Four hundred a year are needed of the part that closes the rear of a robot joint's motor and houses its brake and encoder; distances run rearward from the front face of the rear bearing, 32 x 4 mm, which must be free to shift as the shaft warms. In front lies a bonded 1 mm shield; the motor housing, 60 mm outside and 57 mm inside, ends at 5.5 mm and has three radial holes for M2 at 2.75 mm, at 100, 220 and 340 degrees. A brake pin in a 7 x 5 mm bush at radius 20.5 mm and 125 degrees takes 58 N from the side, its disc turns at 7.7 to 9.2 mm and is 38.5 mm across, and the motor's lead passes at 270 degrees in a 4 mm hole. The encoder's reader sits at 17.7 mm on a 52.57 mm spigot, under three M2 screws at radius 28.15 mm and 85, 205 and 325 degrees.

The bearing's seat, the spigot and the cup for the encoder are round and coaxial, so I turn the part from 6061 bar and drill it in a jig.

A 5.5 mm wall carries the bearing and gives the brake pin's bush its full 5 mm of length in a reamed 7 mm hole. The bearing's seat is 32.02 mm wide and 4.2 mm deep, so the outer ring floats by 0.2 mm, and a lip 0.7 mm high keeps it from leaving at the back.

A 56.97 mm spigot enters the motor housing and takes the three radial M2 screws. Behind it the cup is 60 mm outside and 52.6 mm inside. That leaves 7 mm round the brake disc for the motor's lead, whose hole lies at radius 24.2 mm so that the lead can follow the wall. The 3.7 mm rim holds the M2 threads with 0.85 mm of metal on each side. It is anodised black.

The part in build123d (millimetres):

```python
"""Large rear housing. Carries rear bearing, the brake pin's bush, encoder reader and drive board.
z = 0 is the seam at which the joint turns; the front face of the rear bearing lies at z = -38.9, and rearward is -z."""

import math
from types import SimpleNamespace as Sizes
from build123d import *

PITCH = {2: 0.4, 2.5: 0.45, 3: 0.5, 4: 0.7, 5: 0.8, 6: 1, 8: 1, 12: 1.75}    # M8 is the fine thread of sensor sockets
FIT = 0.03
EDGE = 0.3
SLIDE = 0.02
RING_BEARINGS = {10: ("6700", 15), 12: ("6701", 18), 17: ("6703", 23), 20: ("6704", 27), 25: ("6705", 32), 30: ("6706", 37)}
BEARING_WIDTH = 4
BOARD = 1.6
SPACER = 3.7
BRAKE_PIN = Sizes(d=5, length=7.2, head=(7, 1.7), bore=(3.3, 5), bush=(7, 5), spring=(3, 0.25), clear=0.3)    # 58 N from the side, at the clutch's slip, press its bush with 26 MPa
STAR = Sizes(t=1.5, teeth=4, tooth=2.6, flank=20, clear=0.5)    # brake disc; its teeth pass the solenoid's rod, and their flanks meet the pin's head
CLUTCH = Sizes(plate=0.8, face=3.5, spring=1.8, clip=1.2, groove=1.3, groove_d={20: 19, 25: 23.9})    # circlips and grooves to DIN 471
ENCODER = Sizes(hub=1.9, face=2, track=3, gap=0.5, head=1, plate=1.3, spigot=1, room=2.5)
REAR_WALL = 5.5
CUP_WALL = 3.7
COVER_DEPTH = 4
COVER_FLOOR = 1.2
COVER_CLOCK = 85
LEAD_HOLE = 4
BRAKE_ANGLE = 125                               # degrees round the axis to the brake's pin


def module(**sizes):
    """A module's sizes, with the stations along its axis that follow from them."""
    m = Sizes(**sizes)
    m.wall = (m.shell - m.rim) / 2 + 1                          # cast wall of the shells round it
    m.band_z, m.pin_z = m.lip + m.band / 2, m.lip + m.margin    # the radial screws lie under the band
    m.clock = 90 / m.screws                                     # of the first axial screw, between two radial ones
    m.dowel_angle = 3 * m.clock                                 # midway between two axial screws
    m.foot = m.screw + 1                                        # thickness under the housing's screws; brim is that of the output flange
    m.engaged = m.link_length - m.web                           # of link screws and dowels in the output flange
    m.dowel_depth = m.link_length - m.brim - EDGE               # of the dowel in the circular spline; its tip just passes the flange's brim
    m.top, m.nose = m.ring + m.flange, m.ring - 3.8             # face of the output flange; front end of the motor shaft
    m.bearing_z = -m.ring - 2.2                                 # front face of the motor shaft's front bearing
    m.wall_z = m.bearing_z - BEARING_WIDTH
    m.rotor_z, m.rotor = m.wall_z - 2.5, m.stack - 4
    m.rear_z = m.rotor_z - m.rotor - SPACER                     # front face of the rear housing and of its bearing
    m.cup_z = m.rear_z - REAR_WALL
    m.disc_z = m.rear_z - BEARING_WIDTH - SPACER
    m.clip_z = m.disc_z - STAR.t - CLUTCH.plate
    m.tail = (m.clip_z - CLUTCH.groove if m.brake else m.cup_z - 0.6) - ENCODER.hub
    m.stem_end, m.track_z = m.tail - 3, m.tail - ENCODER.face   # the faces of both encoder rings lie in one plane
    m.reader_z = m.track_z - ENCODER.gap - ENCODER.head         # front of the encoder reader's plate
    m.rim_z, m.board_z = m.reader_z - ENCODER.spigot, m.reader_z - ENCODER.plate - ENCODER.room
    m.end = m.board_z - BOARD - COVER_DEPTH - COVER_FLOOR
    m.tracks = (m.stem / 2 + 3, m.rear / 2 + 4.5)               # middle of the output's and of the motor's track
    m.way_x = (-(m.ways[1] + 0.8) / 2, (m.ways[0] + 0.8) / 2)   # the flange's bores for power and bus leave a web of 0.8
    m.cup = m.case / 2 - CUP_WALL
    m.lead_r = m.cup - LEAD_HOLE / 2 - 0.1
    m.cover_r = (m.case - CUP_WALL) / 2
    m.seat = (m.ring + m.foot + m.screw + 1, m.ring + m.brim + m.screw + 0.8)    # depth of the shell's bore on the fixed and on the turning side
    return m


LARGE = module(name="Large", shell=81, rim=74, lip=3, band=7.4, margin=4.3, pin=2.5, pin_length=8, ring=10.5, ratio=100, wave=50, pilot=55, oring=58,
               flange=7.5, brim=2.7, boss=58, dowel=4, link_screw=4, link_length=10, link_circle=46, link_screws=6, web=5, screw=3, screws=6, length=8, circle=67.2,
               case=60, stator=56, air=42, stack=20, front=30, rear=25, stem=12, brake=20.5, slip=(1, 175), torque=(60, 120), motor=0.8, amps=12, through=30,
               bore=9, ways=(5, 2.5), core=2.2, inlet=17, inlet_angle=55, onward=17, plug=(13, 9, 6), phase=(1.5, 24, 26.5))


def chamfered(points):
    """A polygon's corners; one with a third number is cut off by that much."""
    out = []
    for before, p, after in zip([points[-1], *points], points, [*points[1:], points[0]]):
        for q in (before, after) if len(p) > 2 else (None,):
            t = p[2] / math.dist(p[:2], q[:2]) if q else 0
            out.append((p[0] + t * (q[0] - p[0]), p[1] + t * (q[1] - p[1])) if q else p)
    return out


def section(points):
    """The sketch through (r, z) or (x, z) points."""
    return Face(Wire.make_polygon([(r, 0, z) for r, z in chamfered(points)]))


def polar(r, degrees, z=0.0):
    return (r * math.cos(math.radians(degrees)), r * math.sin(math.radians(degrees)), z)


def spaced(count, first=0.0):
    return [first + 360 * k / count for k in range(count)]


def facing(at, way):
    """A place whose z looks along way."""
    return Location(Plane(at, z_dir=way))


def bolt_circle(d, count, z, way=1, first=0.0):
    return [facing(polar(d / 2, a, z), (0, 0, way)) for a in spaced(count, first)]


def radial(d, count, z, first=None):
    return [facing(polar(d / 2, a, z), polar(1, a)) for a in spaced(count, 180 / count if first is None else first)]


def drilled(places, d, depth, sink=0.0, ream=False):
    """Holes, each from its place along that place's -z; depth is that of the full diameter, and a reamed one is drilled 1 deeper."""
    return [Sizes(place=p, d=d, depth=depth, tap=0, thread=0, sink=sink, ream=ream) for p in places]


def tapped(places, size, thread, through=False, pitches=3):
    run_out = (2 if through else pitches) * PITCH[size]
    return [Sizes(place=p, d=round((size - PITCH[size]) * 20) / 20, depth=thread + run_out, tap=size, thread=thread + run_out * through, sink=0, ream=False) for p in places]


def cutters(holes):
    """What the drills, taps and countersinks take away."""
    solids = []
    for h in holes:
        mouth = [(h.tap / 2, 0.3), (h.tap / 2, -h.thread)] if h.tap else [(h.sink / 2 + 1, 1), (h.d / 2, (h.d - h.sink) / 2)] if h.sink else [(h.d / 2, 0.3)]
        floor = [(h.d / 2, -h.thread)] * (0 < h.thread < h.depth) + [(h.d / 2, -h.depth - h.ream), (0, -h.depth - h.ream - 0.3 * h.d)]
        solids.append(h.place * Solid.revolve(section([(0, mouth[0][1]), *mouth, *floor]), 360, Axis.Z))
    return solids


def take(solids):
    """Cuts them from the piece that is being built."""
    add(solids, clean=False, mode=Mode.SUBTRACT)


def outside(bore):
    return RING_BEARINGS[bore][1]


def case_screws(m):
    return radial(m.case, 3, m.rear_z - REAR_WALL / 2, first=100)


def cover_screws(m, z):
    return bolt_circle(2 * m.cover_r, 3, z, -1, first=COVER_CLOCK)


def rear_housing_profile(m):
    """The rear bearing floats in its seat."""
    seat, spigot, cup, floor = (outside(m.rear) + SLIDE) / 2, (m.stator + 1 - FIT) / 2, m.cup, m.rear_z - BEARING_WIDTH - 0.2
    return [(seat, m.rear_z, EDGE), (spigot, m.rear_z, EDGE), (spigot, m.cup_z - 0.1), (m.case / 2, m.cup_z - 0.1), (m.case / 2, m.rim_z), (cup, m.rim_z, EDGE), (cup, m.cup_z),
            (seat - 0.7, m.cup_z), (seat - 0.7, floor), (seat, floor)]


def brake_places(m, z):
    """The brake's axis, if the module has one; x points outward."""
    return [Rot(0, 0, BRAKE_ANGLE) * Pos(m.brake, 0, z)] * bool(m.brake)


def rear_housing_holes(m):
    inset = (m.case - m.stator - 1) / 2
    return (drilled([Pos(0, -m.lead_r, m.rear_z)], LEAD_HOLE, REAR_WALL) + drilled(brake_places(m, m.rear_z), BRAKE_PIN.bush[0], REAR_WALL, ream=True)
            + tapped([p * Pos(0, 0, -inset) for p in case_screws(m)], 2, 4.2) + tapped(cover_screws(m, m.rim_z), 2, 5.2))


m = LARGE
profile = rear_housing_profile(m)
holes = rear_housing_holes(m)

with BuildPart() as piece:
    revolve(section(profile), Axis.Z)
    if holes:
        take(cutters(holes))

result = piece.part
```
